- Upper of two parallel plates that tie together the four arm roots of a camera drone.
- Datum: body centre in the arm plane, X to the nose. The plate's underside lies at z 20, on 40 mm pillars with M4 threads.
- Pillars: on the four 45° diagonals at radii 126 and 138, and at (±128, 0) and (0, ±79).
- Load: each rotor lifts 47 N at radius 470, which puts about 380 N into the plate's plane at each arm.
- A battery floor of 231 × 138 mm must pass down through the middle. Its long sides are only 202 mm long and its end faces 60 mm wide, so its corners are cut back.
- Battery socket: 13 × 32 mm body, centred at (146, 0), with M3 screws at (146, ±21).
- Four 8 mm cable looms run under the plate along X at (±48, ±84) and are tied up to it with 3.6 mm ties.
- Shell's inside half width here: 95, 116, 104, 84 at x −160, −20, 110, 165.
- 500 a year.

The load lies in the plate's own plane, so flat sheet is enough: 6061-T6, 1.52 mm thick, cut by laser and anodised. Every feature is a through-cut, so no machining follows.

The plate is a closed ring, so forces from opposite arms meet within it. Its opening of 235 × 141 mm lets the battery floor through with 2 mm to spare at each end, 1.5 mm at each side and about 1.2 mm at its 20 mm corners. What remains is 42.5 mm wide at nose and tail and 35.5 mm at the flanks.

The outline steps in towards nose and tail to follow the shell, with 8 mm corner radii. Twelve 4.3 mm holes take the pillar screws. A 14 × 33 mm window holds the battery socket on the wide nose end. Beside each loom a pair of slots, 9.2 mm apart, lets a tie pass up, over and down again.

The model, in build123d:

```python
"""Upper frame. Z is counted from its underside, which lies 20 mm above the arm plane."""

import math
from build123d import *

ARMS = {"front right": -45, "front left": 45, "rear left": 135, "rear right": -135}
M3_CLEAR = 3.4
M4_CLEAR = 4.3
FRAME_T = 1.52
FRAME_CORNER_R = 8
UPPER_CORNERS = [(160, 40), (150, 70), (112, 100), (92, 106)]  # of one quarter
UPPER_OPENING = (235, 141, 20)
PILLAR_R = (126, 138)
PILLAR_X = 128
PILLAR_Y = 79
TIE_X, TIE_Y, TIE_W, TIE_T, LOOM_D = 48, 84, 3.6, 1.2, 8  # each arm's loom is tied under the upper plate
INLET_X, INLET_SCREW_Y = 146, 21  # the battery's plug stands here, just under the hatch
QS8 = (32, 13, 22, 20)


def sin(degrees):
    return math.sin(math.radians(degrees))


def cos(degrees):
    return math.cos(math.radians(degrees))


def polar(radius, degrees):
    return radius * cos(degrees), radius * sin(degrees)


def corners(x, y):
    return [(x, y), (-x, y), (-x, -y), (x, -y)]


SLEEVE_PILLARS = [polar(radius, heading) for heading in ARMS.values() for radius in PILLAR_R]
PILLARS = [*SLEEVE_PILLARS, (PILLAR_X, 0), (0, PILLAR_Y), (-PILLAR_X, 0), (0, -PILLAR_Y)]
TIES = corners(TIE_X, TIE_Y)
INLET_SCREWS = [(INLET_X, INLET_SCREW_Y), (INLET_X, -INLET_SCREW_Y)]


def all_round(quarter):
    """The corners of an outline that is symmetric about X and Y."""
    return [(sx * x, sy * y) for sx, sy in corners(1, 1) for x, y in quarter[::sx * sy]]


def frame_ring(quarter, opening):
    with BuildSketch() as ring:
        Polygon(*all_round(quarter), align=None)
        fillet(ring.vertices(), FRAME_CORNER_R)
        RectangleRounded(*opening, mode=Mode.SUBTRACT)
        with Locations(*PILLARS):
            Circle(M4_CLEAR / 2, mode=Mode.SUBTRACT)
    return ring.sketch


with BuildPart() as plate:
    with BuildSketch():
        add(frame_ring(UPPER_CORNERS, UPPER_OPENING))
        with Locations((INLET_X, 0)):
            RectangleRounded(QS8[1] + 1, QS8[0] + 1, 0.8, mode=Mode.SUBTRACT)
        with Locations(*INLET_SCREWS):
            Circle(M3_CLEAR / 2, mode=Mode.SUBTRACT)
        with Locations(*TIES):
            with GridLocations(0, LOOM_D + TIE_T, 1, 2):
                SlotOverall(TIE_W + 2.4, 2, mode=Mode.SUBTRACT)
    extrude(amount=FRAME_T)

result = plate.part
```
